Two spray nozzles hang below each rear arm of a crop drone, carried at the foot of a vertical tube. This part joins the tube to the nozzles.

From the tube's axis and its lower end:
- Tube: 20 mm outside, with a cross hole for a 4.2 mm tapping screw 12 mm above its end, square to the line of the nozzles.
- Nozzles: 156 mm to each side, seated 44 mm below the tube's end, pointing straight down. Each has an M10 x 1 stem 19 mm long above an 18 mm shoulder, and a 5 mm locknut.
- A hose tee is held by the same cross screw. Its flat back stands 13.4 mm from the tube's axis.

Each nozzle weighs about 31 g with its cap. The user may grasp one to swing the bracket up, with about 50 N. Spray, fertiliser and sun reach every surface, and liquid mustn't collect. Make 6,000 a year.

A metal bracket would need bending, joining and protection from chemicals. One moulding in 30% glass-filled nylon gives the socket, both arms and the nozzle seats at once.

The 50 N pull bends each arm most at the socket, so the arms are deep there and taper toward the nozzles. Their section is an arch, open below, with 3 mm walls. It is stiff in bending for its weight, cools evenly and holds no liquid. Being open, it is soft in twist. A nozzle grasped 35 mm below its seat and pulled sideways with 50 N has a lever of about 70 mm on the arm, so 3.5 N m. With a torsion constant of about 340 mm4 at mid-length, the shear is 3500 x 3 / 340 = 31 MPa. That is about half of what damp glass-filled nylon bears, but the arm gives far too much: with a shear modulus of about 2200 MPa, its 130 mm between socket and eye twist by up to 3500 x 130 / (2200 x 340) = 0.6 rad, or 35 degrees. Before the part is made, zigzag ribs 1.8 mm thick must be added across the hollow, from wall to wall and as deep as the walls. They make the arm several times as stiff in twist, and the mould's lower half can form them. The model below still lacks these ribs. The mould parts along the arms' sloping lower edge, so the hollows need no slides.

The socket takes 24 mm of tube. A 3.4 mm hole drilled across it lines up with the tube's hole, and the hose tee's screw then fixes yoke and tube together. On a closed floor, what runs down the tube would stand about 11 mm deep, up to the cross hole. So a 5 mm drain hole goes through the middle of the 3 mm floor, into the hollow below; the mould's two halves form it. The nozzle eyes are 20 mm across, to cover the 18 mm shoulders. They are 11 mm high, so the 19 mm stem still passes right through its 5 mm nut. Inside corners are rounded by half the wall, except at the eyes.

The part in CadQuery (millimetres):

```python
"""Rear yoke. The origin lies on the tube's axis, 16 mm below the tube's end; z points up, and the nozzles lie along x."""

import math
import cadquery as cq

DRAFT = 1
RIB_DRAFT = 0.6
WALL_ROUND = 0.5
STEM_D = 20
YOKE_SOCKET, YOKE_FLOOR, YOKE_DROP, YOKE_EYE, YOKE_EYE_D, YOKE_WALL = 40, 16, 28, 11, 20, 3
REAR_SPAN = 156
NOZZLE_THREAD = 10
TEE_Z = 28
DRAIN_D = 5  # in the socket's floor


def tan(angle):
    return math.tan(math.radians(angle))


def boss(d, z0, z1, draft, x=0):
    """A round boss from z0 to z1; with draft it narrows toward z1."""
    high = abs(z1 - z0)
    cone = cq.Solid.makeCone(d / 2, d / 2 - high * tan(draft), high, cq.Vector(x, 0, z0), cq.Vector(0, 0, z1 - z0))
    return cq.Workplane(obj=cone)


def arch(half, low, top):
    points = [(-half - 0.8, low - 6), (half + 0.8, low - 6), (half, top), (-half, top)]
    return cq.Sketch().polygon(points + points[:1]).vertices(">Y").fillet(half - 1.5)


def arm(root, tip, x):
    """A faceted loft from the root at the tube's axis to the tip at x."""
    return cq.Workplane("YZ").placeSketch(root, tip.moved(cq.Location(cq.Vector(0, 0, x)))).loft(ruled=True)


def yoke_underside(span):
    """The line along which a yoke's mould parts."""
    return [(-span - 40, -YOKE_DROP), (12 - span, -YOKE_DROP), (-15, 0), (15, 0), (span - 12, -YOKE_DROP), (span + 40, -YOKE_DROP)]


def yoke_moulding(span):
    eyes, floor = [span, -span], YOKE_FLOOR - 1.1  # the tube bottoms on the round of the socket's floor, 1.1 above it

    def inside_corner(edge):
        """Picks the corners around the stem and at the far ends of the arms' hollows."""
        middle = edge.positionAt(0.5)
        x, z = abs(middle.x), middle.z
        at_stem = x < 14 and 0.1 < z < YOKE_SOCKET - 1 and edge.BoundingBox().ylen > 0.1  # leaves out the cones' seams
        at_end = span - 9 < x < span - 8.5 and -YOKE_DROP + 0.1 < z < YOKE_EYE - YOKE_DROP - 1
        return at_stem or at_end

    root = arch(10, 3, 23)
    tip = arch(7.5, -YOKE_DROP, YOKE_EYE - YOKE_DROP - 2)
    yoke = arm(root, tip, span - 4).union(arm(root, tip, 4 - span))
    yoke = yoke.union(boss(STEM_D + 7.6, -2, YOKE_SOCKET, DRAFT))
    for x in eyes:
        yoke = yoke.union(boss(YOKE_EYE_D, -YOKE_DROP, YOKE_EYE - YOKE_DROP, DRAFT, x))

    root = arch(10 - YOKE_WALL, 1, 23 - YOKE_WALL)
    tip = arch(7.5 - YOKE_WALL, -YOKE_DROP - 2, YOKE_EYE - YOKE_DROP - 2 - YOKE_WALL)
    for s in (1, -1):
        block = (
            cq.Workplane("XY", origin=(s * (span + 4) / 2, 0, -YOKE_DROP - 10))
            .rect(span - 21, 40)
            .extrude(YOKE_SOCKET + YOKE_DROP + 10, taper=DRAFT)
        )
        yoke = yoke.cut(arm(root, tip, s * (span - 4)).intersect(block))

    below = (
        cq.Workplane("XZ")
        .polyline(yoke_underside(span) + [(span + 40, -80), (-span - 40, -80)])
        .close()
        .extrude(30, both=True)
    )
    yoke = (
        yoke.cut(below)
        .cut(boss(STEM_D, 0, floor - YOKE_WALL, DRAFT))
        .cut(boss(STEM_D + 0.1, floor, YOKE_SOCKET, -RIB_DRAFT))
    )
    yoke = yoke.edges().filter(inside_corner).fillet(WALL_ROUND * YOKE_WALL)

    for x in eyes:
        yoke = yoke.cut(boss(NOZZLE_THREAD + 0.4, -YOKE_DROP, 0, -DRAFT, x))
    return yoke.cut(boss(DRAIN_D, floor, floor - YOKE_WALL, DRAFT))  # lets out what runs down the tube


cross_hole = cq.Workplane("XZ", origin=(0, 0, TEE_Z)).circle(3.4 / 2).extrude(STEM_D, both=True)

result = yoke_moulding(REAR_SPAN).cut(cross_hole)
```
